Once a servo motor's stator is wound, each slot must be closed toward the rotor and its two coils kept apart. Sizes in mm from the shaft axis.
- Slot: between teeth 5.2 wide at 30°, lined with 0.3 film. Inside the film it starts at 20.3 along the slot and ends at 32.6 on its middle line. The film folds in under the tooth tips and leaves 2.2 open.
- Coils: one on each side, from 22 to 31.4 along their teeth, with a lane of 2 between them. They belong to different phases of a 400 V supply.
- The film is 81 long; the part covers all of it. It is pushed in from one end, past finished coils.
- 110 °C; resin is drawn through the slot later and must reach the wire.
- 120,000 a year.

Both jobs fit one T-shaped section, so a single push closes the slot and parts the phases. The section is constant, which makes it a drawn profile cut to 81 mm. PPSU keeps its stiffness at 110 °C and is tough enough to be pushed past wire.

The head fills the room between the film's folds and the coils, from 20.35 to 22, with 0.05 of play to the film. It is far wider than the 2.2 opening, so it can't drop toward the rotor. Its undersides lie square to each tooth, flat against the coils.

The web is 1.2 thick in a lane of 2. That leaves 0.4 a side for coils that bulge a little, and for the resin to flow. It runs out to 32.3, just past the last wire and 0.3 short of the film, with a rounded tip that slides along without cutting it.

The part in CadQuery (millimetres):

```python
"""Slot wedge. The head shuts the slot inside the liner's lips; the web stands between the two phases."""

from math import cos, radians, sin, tan
import cadquery as cq

SHEET, SHEETS = 0.5, 150
STACK_L = SHEET * SHEETS
SLOTS = 12
SLOT_PITCH = 360 / SLOTS
TOOTH_W = 5.2
SLOT_TOP = 20
LINER_T = 0.3
LINER_PROUD = 3
WEDGE_PLAY, WEDGE_WEB, WEDGE_END = 0.05, 1.2, 32.3
LINER_L = STACK_L + 2 * LINER_PROUD
COIL_IN = 22


def polar(radius, angle):
    return radius * cos(radians(angle)), radius * sin(radians(angle))


def swung(place, angle):
    c, s = polar(1, angle)
    return place[0] * c - place[1] * s, place[0] * s + place[1] * c


def outline(corners):
    """A closed outline through corners (u, v), or (u, v, radius) where it is rounded."""
    points = [corner[:2] for corner in corners]
    sketch = cq.Sketch().polygon(points + points[:1])
    for u, v, radius in (corner for corner in corners if len(corner) == 3):
        sketch = sketch.reset().vertices(cq.selectors.NearestToPointSelector((u, v, 0))).fillet(radius)
    return sketch.reset()


HALF_PITCH = radians(SLOT_PITCH / 2)


def slot_side(at, inset=0):
    """Half the width of a slot, at a distance from the axis along its middle line."""
    return at * tan(HALF_PITCH) - (TOOTH_W / 2 + inset) / cos(HALF_PITCH)


def in_slot(along, across):
    """A point given along a tooth and across it, in the coordinates of the slot beside it."""
    return swung((along, -across), SLOT_PITCH / 2)


def both_sides(side):
    return [(x, -y, *r) for x, y, *r in side] + side[::-1]


inset, web = LINER_T + WEDGE_PLAY, WEDGE_WEB / 2
top, root = SLOT_TOP + inset, (COIL_IN - web * sin(HALF_PITCH)) / cos(HALF_PITCH)
side = [(top, slot_side(top, inset), 0.25), in_slot(COIL_IN, TOOTH_W / 2 + inset), (root, web, 0.3), (WEDGE_END, web, 0.5)]
wedge = cq.Workplane("XY").placeSketch(outline(both_sides(side))).extrude(LINER_L)

result = wedge
```
